- Carries the twelve months of a hand date stamp as three-letter names and prints the one that is set.
- Datum: the axis of the drum that drives it. The drum has eight flats, 15.2 mm across, and 8 mm of width between its neighbours.
- The lower end runs round a fixed steel bar, whose backing face is 21.6 mm from the datum. The bar is 6.8 mm wide, with 1.2 mm corner radii and 4.4 mm of flat.
- A seamless cloth loop, 0.2 mm thick and 74.4 mm round, lies inside it and takes the 2.5 N pull.
- Characters at least 3.5 mm high, all months alike in height. The ink pad gives by 0.5 mm, and only the letters may print.
- A finger rim of radius 12.25 mm beside the drum should stand about 2 mm clear of the type.
- Water-based or oil-based ink; ten years indoors.
- 200,000 a year.

The band must be stiff where it prints and supple where it bends. It is nitrile rubber, which stands oily inks, compression moulded straight onto the cloth loop.

Twelve flat pads, each 5.2 mm long, alternate with 1 mm hinges: 12 x 6.2 = 74.4 mm. Counted from inside the cloth, the pads are 1.4 mm thick and the hinges 0.5 mm. At the bar a hinge turns about 77 degrees, or 1.34 rad, so its outer face stretches 0.4 x 1.34 / 1, or about 54%; a belt as thick as the pads would stretch 100% round the corner. The hinges may still craze with age, but the cloth holds the loop together.

The mirrored letters are 4 mm high and stand 0.9 mm above the pad, more than the ink pad's give. Between neighbouring letters the flanks meet about 0.35 mm down, so ink may gather there. Strokes are 0.35 mm wide with 30 degree flanks, which support them and release from the mould. The letters' roots measure 5.0 mm and just fit the pad.

Three letters at 2.1 mm pitch take 5.9 mm of the 7.75 mm width, which leaves 0.25 mm of side play.

The part in CadQuery (millimetres):

```python
"""Month band."""

from functools import cache
from math import atan2, cos, degrees, radians, sin, tan
import cadquery as cq

MONTH_W = 8
FLATS = 8
STEP_ANGLE = 360 / FLATS  # of a wheel, from pad to pad
LINING_T, WEB_T, PAD_T, BAND_T = 0.2, 0.5, 1.4, 2.3
PAD_L = 5.2
HINGE_L = 1
HINGE_R = 0.2
BAND_PLAY = 0.25
PITCH, LEAN = PAD_L + HINGE_L, 13.5  # the runs lean in from the drum to the bar
LOOP_R = PAD_L / 2 / tan(radians(STEP_ANGLE / 2)) + HINGE_L / radians(STEP_ANGLE)  # axis to the middle of the lining
TYPE_H, STROKE_W, STROKE_R, TYPE_DRAFT = 4, 0.35, 0.45, 30
MONTH_TYPE = (1.7, 2.1)
MONTHS = "DEC JAN FEB MAR APR MAY JUN JUL AUG SEP OCT NOV".split()
GRID_X, GRID_Y = 4, 8
TYPE = {
    "0": "~04,08,48,44 ~04,00,40,44", "1": "16,38,30", "2": "~06,08,48,45,00 00,40",
    "3": "~06,08,48,44,14 ~02,00,40,44,14", "4": "30,38,02 02,42", "5": "48,08,05 ~05,45,40,00,02",
    "6": "~46,48,08,00,40,42 ~05,45,42", "7": "08,48,10", "8": "~06,08,48,44,04,02 ~06,04,44,40,00,02",
    "9": "~02,00,40,48,08,06 ~43,03,06", "-": "04,44", "/": "00,48",
    "A": "00,28,40 12,32", "B": "00,08 ~08,48,44,04 ~04,44,40,00", "C": "~46,48,08,00,40,42",
    "D": "00,08 ~08,48,40,00", "E": "48,08,00,40 04,34", "F": "48,08,00 04,34",
    "G": "~46,48,08,00,40,44 44,24", "J": "~48,40,00,02", "L": "08,00,40", "M": "00,08,22,48,40",
    "N": "00,08,40,48", "O": "~04,08,48,44 ~04,00,40,44", "P": "00,08 ~08,48,44,04",
    "R": "00,08 ~08,48,44,04 24,40", "S": "~46,48,08,05,43,40,00,02", "T": "08,48 28,20",
    "U": "~08,00,40,48", "V": "08,20,48", "Y": "08,24,48 24,20"}


def loop(out):
    """The inside of the free band, grown by out: straight pads, and hinges of one length. The drum's axis is the origin."""
    grow = out - LINING_T / 2  # from the middle of the lining
    y, z, heading = PAD_L / 2, LOOP_R + grow, 0
    half = []
    for turn, length in ((STEP_ANGLE, PAD_L), (STEP_ANGLE, PAD_L), (LEAN, 2 * PITCH + PAD_L), (90 - LEAN, 0)):
        half.append((y, z))
        radius = HINGE_L / radians(turn) + grow
        y, z = y - radius * sin(radians(heading)), z - radius * cos(radians(heading))
        heading += turn
        y, z = y + radius * sin(radians(heading)), z + radius * cos(radians(heading))
        half.append((y, z))
        y, z = y + length * cos(radians(heading)), z - length * sin(radians(heading))
    ends = half + [(-y, z) for y, z in reversed(half)]
    outline = cq.Workplane("YZ").moveTo(*ends[-1])
    for run_end, hinge_end in zip(ends[::2], ends[1::2]):
        outline = outline.lineTo(*run_end).tangentArcPoint(hinge_end, relative=False)
    return outline.close()


def pad_planes(out):
    """A plane for each pad, from the printing pad up the front, so far out from the inside of the band."""
    planes = []
    for run in loop(out).edges("%LINE").vals():
        pads, middle, along = round((run.Length() + HINGE_L) / PITCH), run.positionAt(0.5), run.tangentAt(0.5)
        outward = middle - along * middle.dot(along)
        planes += [cq.Plane(middle + along * (PITCH * (k - (pads - 1) / 2)), (-1, 0, 0), outward) for k in range(pads)]
    return sorted(planes, key=lambda plane: round(degrees(atan2(-plane.origin.y, -plane.origin.z))) % 360)


@cache
def character(sign, width):
    """One mirrored character with sloped flanks, standing on z = 0."""
    height = BAND_T - PAD_T
    root_w = STROKE_W + 2 * height * tan(radians(TYPE_DRAFT))
    curve_section = [
        (0, 0),
        (STROKE_R + root_w / 2, 0),
        (STROKE_R + STROKE_W / 2, height),
        (STROKE_R - STROKE_W / 2, height),
        (0, (root_w / 2 - STROKE_R) / tan(radians(TYPE_DRAFT))),
    ]
    raised = cq.Workplane("XY")
    for stroke in TYPE[sign].split():
        points = [cq.Vector((0.5 - int(x) / GRID_X) * (width - STROKE_W), (int(y) / GRID_Y - 0.5) * (TYPE_H - STROKE_W))
                  for x, y in stroke.lstrip("~").split(",")]
        radius = STROKE_R if stroke.startswith("~") else 0
        start, straights, curves = points[0], [], []
        for before, corner, after in zip(points, points[1:], points[2:]):
            back, ahead = (before - corner).normalized(), (after - corner).normalized()
            half_angle = back.getAngle(ahead) / 2
            reach = radius / tan(half_angle)
            straights.append((start, corner + back * reach))
            start = corner + ahead * reach
            if radius:
                inward = (back + ahead).normalized()
                angle = 180 - 2 * degrees(half_angle)
                first = degrees(atan2(-inward.y, -inward.x)) - angle / 2
                curves.append((corner + inward * (radius / sin(half_angle)), first, angle))
        straights.append((start, points[-1]))

        for start, end in straights:
            along = end - start
            raised = raised.union(
                cq.Workplane("XY", origin=(start + end) * 0.5)
                .slot2D(along.Length + root_w, root_w, degrees(atan2(along.y, along.x)))
                .extrude(height, taper=TYPE_DRAFT)
            )
        for centre, first, angle in curves:
            raised = raised.union(
                cq.Workplane("XZ")
                .polyline(curve_section)
                .close()
                .revolve(angle, (0, 0, 0), (0, 1, 0))
                .rotate((0, 0, 0), (0, 0, 1), first)
                .translate(centre)
            )
    return raised.val()


def type_band(drum_w, legends, type_w, pitch):
    """Stiff type pads on a thin web. Origin: on the drum's axis, in the middle of its width."""
    width, planes = drum_w - BAND_PLAY, pad_planes(PAD_T)
    characters = [character(sign, type_w).moved(cq.Location(plane) * cq.Location((((len(legend) - 1) / 2 - k) * pitch, 0, 0)))
                  for plane, legend in zip(planes, legends) for k, sign in enumerate(legend)]
    band = loop(WEB_T).extrude(width / 2, both=True)
    for plane in planes:
        band = band.union(cq.Workplane(plane).rect(width, PAD_L).extrude(-PAD_T))
    inside = loop(LINING_T).extrude(width, both=True)
    band = band.edges("|X").filter(lambda edge: edge.distance(inside.val()) < WEB_T).fillet(HINGE_R)
    band = band.cut(inside)
    return cq.Workplane(obj=band.val().fuse(*characters).clean())


result = type_band(MONTH_W, MONTHS, *MONTH_TYPE)
```
